The front of a patrol robot needs a housing for two sensors that are sealed themselves. Its roof is a separate piece.

Datum: the robot's flat front wall, x forward from it; heights above the floor.
- Fixing: M4 threads in the wall at 56 mm either side of the centre, at heights 245 and 388.
- Depth camera, 80 × 24 × 24, three lenses over 42 mm, two M3 threads 66 apart in its face. It must look ahead and 10 to 15 degrees down, from 300 to 350 up.
- Scanning lidar, 56 mm across, hanging from the roof at x = 65, heights 413 to 454. The middle of its window is at height 432. It must see at least 80 degrees ahead.
- The roof's sides lap over the outside of the housing and are 94 mm apart inside. Their screws need M4 threads on both sides at x = 32 and 82, height 436.
- Stay behind x = 117: the bumper's safety edge has its face at x = 145 and gives way by up to 28 against a leg or a wall. Stay above height 170, clear of the bumper.
- 100 a year.

If the front panel itself leans, the camera can screw flat to its back and needs no bracket. So the nose is a channel of 2 mm 5052 aluminium, 94 wide, whose face leans out from x = 47 at height 187 to 107 at 452. That points the camera 12.8 degrees down. Inside, the 90 mm between the cheeks takes the 80 mm camera.

A 52 × 16 window serves its lenses. Higher up, a slot of 72 × 18 stands about 37 mm ahead of the lidar's axis, which gives nearly 90 degrees of view.

Four feet, 24 high, are folded outward from the cheeks on to the wall, so every fixing screw can be reached from the front. The cheeks have 5.4 mm holes for M4 clinch nuts, because 2 mm sheet is too thin to tap. The bottom stays open: the sensors are sealed and water runs out.

The part in build123d (millimetres):

```python
"""Nose."""

import math
from build123d import *

CLEAR = {3: 3.4, 4: 4.5, 5: 5.5, 6: 6.6, 8: 9}  # ISO 273 medium
SHEET = 2  # sheet thickness and inner bend radius
CLINCH_HOLE = 5.4
TRAY_L = 566
NOSE_HALF, NOSE_Z, NOSE_X = 47, (187, 452), (330, 390)
NOSE_TABS, NOSE_TAB_Y, TAB_L = (245, 388), 56, 24
NOSE_CAP_SCREWS = (315, 365)
DOWN = (0, 0, -1)
AHEAD = (1, 0, 0)
LEFT = (0, 1, 0)
RIGHT = (0, -1, 0)
ON = (Align.CENTER, Align.CENTER, Align.MIN)


def outline(points, plane=Plane.XY):
    """A closed sketch through points; a third number rounds that corner."""
    with BuildSketch(plane) as sketch:
        Polygon(*[p[:2] for p in points], align=None)
        for p in points:
            if len(p) > 2:
                fillet(sketch.vertices().sort_by_distance(p[:2])[0], p[2])
    return sketch.sketch


def strip(middle, t, plane):
    """The section of bent sheet along its middle line, with an inner radius of one thickness."""
    ways = [(Vector(b) - Vector(a)).normalized() for a, b in zip(middle, middle[1:])]
    sides = {1: [], -1: []}
    for p, a, b in zip(middle, ways[:1] + ways, ways + ways[-1:]):
        mitre, turn = Vector(-a.Y - b.Y, a.X + b.X) / (1 + a.dot(b)), a.cross(b).Z
        for side, points in sides.items():
            q = Vector(p) + mitre * side * t / 2
            points.append((q.X, q.Y, t if turn * side > 0 else 2 * t) if abs(turn) > 1e-6 else (q.X, q.Y))
    return outline(sides[1] + sides[-1][::-1], plane)


def oblong(length, width, r, at=(0, 0, 0), plane=Plane.XY):
    with BuildSketch(plane.offset(at[2])) as sketch:
        with Locations(at[:2]):
            RectangleRounded(length, width, r)
    return sketch.sketch


def holes(d, depth, places, along=DOWN, lead=0):
    with Locations(*[Plane(p, z_dir=along) for p in places]):
        Cylinder(d / 2, depth, align=ON, mode=Mode.SUBTRACT)
        if lead:
            Cone(d / 2 + lead, d / 2, lead, align=ON, mode=Mode.SUBTRACT)


def block(x, y, z, mode=Mode.ADD):
    with Locations((sum(x) / 2, sum(y) / 2, sum(z) / 2)):
        Box(abs(x[1] - x[0]), abs(y[1] - y[0]), abs(z[1] - z[0]), mode=mode)


NOSE_LEAN = math.degrees(math.atan2(NOSE_X[1] - NOSE_X[0], NOSE_Z[1] - NOSE_Z[0]))
NOSE_FACE = Plane((NOSE_X[0] - TRAY_L / 2, 0, NOSE_Z[0]), LEFT, Vector(AHEAD).rotate(Axis.Y, NOSE_LEAN))  # x across, y up the slope
DEPTH_CAMERA_Y = 140
DEPTH_SCREWS = 33
NOSE_SLOT_Y = 250


def tabs(half_width, reach, heights, screw_y):
    """Feet, folded outward from both cheeks on to the plane x = 0."""
    for s in (1, -1):
        y = s * (half_width - SHEET / 2)
        for z in heights:
            extrude(strip([(4 * SHEET, y), (SHEET / 2, y), (SHEET / 2, s * reach)], SHEET, Plane.XY.offset(z)), TAB_L / 2, both=True)
    holes(CLEAR[4], SHEET, [(0, s * screw_y, z) for s in (1, -1) for z in heights], AHEAD)


y, slope = NOSE_HALF - SHEET / 2, math.hypot(NOSE_X[1] - NOSE_X[0], NOSE_Z[1] - NOSE_Z[0])
section = Plane(NOSE_FACE.origin, LEFT, -NOSE_FACE.y_dir)
with BuildPart() as piece:
    extrude(strip([(-y, -160), (-y, -SHEET / 2), (y, -SHEET / 2), (y, -160)], SHEET, section), -slope - 40)
    block((3 * SHEET, 200), (-60, 60), (0, NOSE_Z[1] + 60), Mode.INTERSECT)
    top = NOSE_FACE.from_local_coords((0, slope - 2, 0))
    knee = top - NOSE_FACE.z_dir * 3 * SHEET
    extrude(outline([(0, knee.Z), (knee.X, knee.Z), (top.X + NOSE_FACE.z_dir.X, top.Z + NOSE_FACE.z_dir.Z), (200, 600), (0, 600)], Plane.XZ), 60, both=True, mode=Mode.SUBTRACT)
    tabs(NOSE_HALF, NOSE_TAB_Y + 7, NOSE_TABS, NOSE_TAB_Y)
    extrude(oblong(52, 16, 5, (0, DEPTH_CAMERA_Y, 0), NOSE_FACE), -SHEET, mode=Mode.SUBTRACT)
    extrude(oblong(72, 18, 5, (0, NOSE_SLOT_Y, 0), NOSE_FACE), -SHEET, mode=Mode.SUBTRACT)
    holes(CLEAR[3], SHEET, [NOSE_FACE.from_local_coords((s * DEPTH_SCREWS, DEPTH_CAMERA_Y, 0)) for s in (1, -1)], -NOSE_FACE.z_dir)
    holes(CLINCH_HOLE, 2 * NOSE_HALF, [(x - TRAY_L / 2, NOSE_HALF, NOSE_Z[1] - 16) for x in NOSE_CAP_SCREWS], RIGHT)

result = piece.part
```
